One plate keeps a syringe pump's valve, guide and drive screw in line; 1,000 a year. In mm: x from the syringe axis, y back from the face, z up from the bench.

- Valve, in front: 16 spigot, z 230.5; M4 at x ±20, z 227.5.
- Valve drive: same axis, 35 spigot, 2 long; M4 at x ±25, z 218.5/242.5.
- Screw bearing: x ±23, M4 z 175.5, 3 mm dowels z 168.
- Ball rail, 12×112: x -19.5, z 104.5, foot y 11; five M3, pitch 25.
- Chassis, y 12: M4 at x ±30, z 41/195.
- Arm, 9.6 wide, 9 high: travels 64 through the plate from z 52.5, between stops. A 4 mm rod, axis y 2.5, bars the opening; its ends reach 6 past it, are flat in front at y 2 and take M1.6 countersunk screws from the face at z 50/128.
- Cover opening: 69×214.5, from z 35.

150 N pushes the arm down at y -15.5, screw at y 43. Wiped with ethanol.

Alignment decides this part, so I mill it from one 12 mm piece of 6061 aluminium. Rail bed, dowel holes and both valve bores are cut from behind in one set-up. The face is powder coated.

Arm and screw are 58.5 mm apart, so 150 N bends the plate with 8.8 N m. Beside the slot's relief and a rail screw, at least 49 x 11 mm is left: 8,800 / (49 x 11² / 6) = 8.9 MPa, which is low.

The slot is 10.4 mm wide, 0.4 mm clear of the arm on each side. It is 73 mm long, the arm's 9 mm plus 64 mm of travel, so its ends are the stops.

Behind the slot a 16 mm wide relief leaves a 5.5 mm land. Small cutters then reach the slot's R1 corners.

The rail lies against one flank of a 1 mm deep bed, with 0.5 mm free on the other side.

CAD program (FreeCAD, mm):

```python
"""Front plate."""

import FreeCAD as App
import Part
from FreeCAD import Vector

PITCH = {1.6: 0.35, 3: 0.5, 4: 0.7, 5: 0.8, 6.35: 0.907, 8: 1, 10: 1, 22: 1}
CORE = {1.6: 1.25, 3: 2.5, 4: 3.3, 5: 4.2, 6.35: 5.45, 10: 9, 22: 21}
CLEAR = {1.6: 1.8, 3: 3.4, 4: 4.5}
FRONT = Vector(0, -1, 0)
BACK = Vector(0, 1, 0)
PLATE_W = 68
PLATE_T = 12
PLATE_R = 4.5
PLATE_Z = (35.5, 249)
SLOT_W, SLOT_Z, SLOT_R, SLOT_LAND = 10.4, (52.5, 125.5), 1, 5.5
ROD_D = 4
ROD_SEAT_Y = 2
ROD_END = 6
ROD_SCREW_Z = (SLOT_Z[0] - 2.5, SLOT_Z[1] + 2.5)
PLATE_SCREWS = [(x, z) for z in (41, 195) for x in (-30, 30)]
BLIND_M3, BLIND_M4 = 6, 8.5
RAIL_X = -19.5
RAIL_Z = 104.5
RAIL_W = 12
RAIL_L = 112
RAIL_SINK = 1
RAIL_HOLES = [RAIL_Z + 25 * k for k in range(-2, 3)]
RAIL_Y = PLATE_T - RAIL_SINK
EAR_X = 23
UPPER_Z = 163
BLOCK_SCREW_Z = 12.5
DOWEL_Z = 5
DOWEL_D = 3
DOWEL_L = 10
VALVE_Z = 230.5
LUGS = [(-20, -3), (20, -3)]
RETAINER_D = 16
RETAINER_PLAY = 0.1
MOUNT_SPIGOT = 35
SPIGOT_L = 2
MOUNT_SCREWS = [(x, z) for z in (-12, 12) for x in (-25, 25)]


def hole(shape, d, depth, y, places):
    """Holes from depth y towards the front, at each (x, z)."""
    for x, z in places:
        shape = shape.cut(Part.makeCylinder(d / 2, depth, Vector(x, y, z), FRONT))
    return shape


def tapped(shape, d, depth, y, places):
    """A thread of that depth, with room for the tap's lead under it."""
    shape = hole(shape, d, depth, y, places)
    return hole(shape, CORE[d], depth + 1.6 * PITCH[d], y, places)


def panel(xs, ys, zs, r):
    """A block between two x, two y and two z, its four edges from front to back rounded to radius r."""
    box = Part.makeBox(xs[1] - xs[0], ys[1] - ys[0], zs[1] - zs[0], Vector(xs[0], ys[0], zs[0]))
    mid = (ys[0] + ys[1]) / 2
    return box.makeFillet(r, [e for e in box.Edges if abs(e.CenterOfMass.y - mid) < 1e-6])


BLOCK_SCREWS, DOWELS = ([(x, UPPER_Z + z) for x in (-EAR_X, EAR_X)] for z in (BLOCK_SCREW_Z, DOWEL_Z))
PLATE_TAPS = BLOCK_SCREWS + PLATE_SCREWS + [(x, VALVE_Z + z) for x, z in MOUNT_SCREWS]
RELIEF_W, RELIEF_R = 16, 4.5


def dowel_holes(shape, d, y, places):
    shape = hole(shape, d, DOWEL_L / 2 + 0.5, y, places)
    return hole(shape, DOWEL_D - 0.2, DOWEL_L / 2 + 1.5, y, places)


plate = panel((-PLATE_W / 2, PLATE_W / 2), (0, PLATE_T), PLATE_Z, PLATE_R)
plate = plate.cut(panel((-SLOT_W / 2, SLOT_W / 2), (0, PLATE_T), SLOT_Z, SLOT_R))

# relief behind the slot, and the rod's groove
relief_z = (SLOT_Z[0] - ROD_END - 3, SLOT_Z[1] + ROD_END + 3)
plate = plate.cut(panel((-RELIEF_W / 2, RELIEF_W / 2), (SLOT_LAND, PLATE_T), relief_z, RELIEF_R))

r = (ROD_D + 0.1) / 2
low, high = SLOT_Z[0] - ROD_END, SLOT_Z[1] + ROD_END
a = Vector(-r, ROD_SEAT_Y, low)
b = Vector(r, ROD_SEAT_Y, low)
c = Vector(r, ROD_SEAT_Y, high)
d = Vector(-r, ROD_SEAT_Y, high)
groove = Part.Wire([
    Part.Arc(a, Vector(0, ROD_SEAT_Y, low - r), b).toShape(),
    Part.LineSegment(b, c).toShape(),
    Part.Arc(c, Vector(0, ROD_SEAT_Y, high + r), d).toShape(),
    Part.LineSegment(d, a).toShape(),
])
plate = plate.cut(Part.Face(groove).extrude(Vector(0, PLATE_T - ROD_SEAT_Y, 0)))

# countersunk at 90 degrees, so the cone is as deep as its radii differ
screw_r = CLEAR[1.6] / 2
for z in ROD_SCREW_Z:
    plate = plate.cut(Part.makeCone(1.6, screw_r, 1.6 - screw_r, Vector(0, 0, z), BACK))
    plate = plate.cut(Part.makeCylinder(screw_r, ROD_SEAT_Y, Vector(0, 0, z), BACK))

plate = hole(plate, RETAINER_D + RETAINER_PLAY, PLATE_T, PLATE_T, [(0, VALVE_Z)])
plate = hole(plate, MOUNT_SPIGOT, SPIGOT_L + 0.3, PLATE_T, [(0, VALVE_Z)])
plate = hole(plate, 4, PLATE_T, PLATE_T, [(x, VALVE_Z + z) for x, z in LUGS])
plate = tapped(plate, 4, BLIND_M4, PLATE_T, PLATE_TAPS)

# the rail lies against this bed's inner flank
plate = plate.cut(panel(
    (RAIL_X - RAIL_W / 2 - 0.5, RAIL_X + RAIL_W / 2),
    (RAIL_Y, PLATE_T),
    (RAIL_Z - RAIL_L / 2 - 2.5, RAIL_Z + RAIL_L / 2 + 2.5),
    1.6,
))
plate = tapped(plate, 3, BLIND_M3, RAIL_Y, [(RAIL_X, z) for z in RAIL_HOLES])
plate = dowel_holes(plate, DOWEL_D - 0.02, PLATE_T, DOWELS)

result = plate
Part.show(result)
```
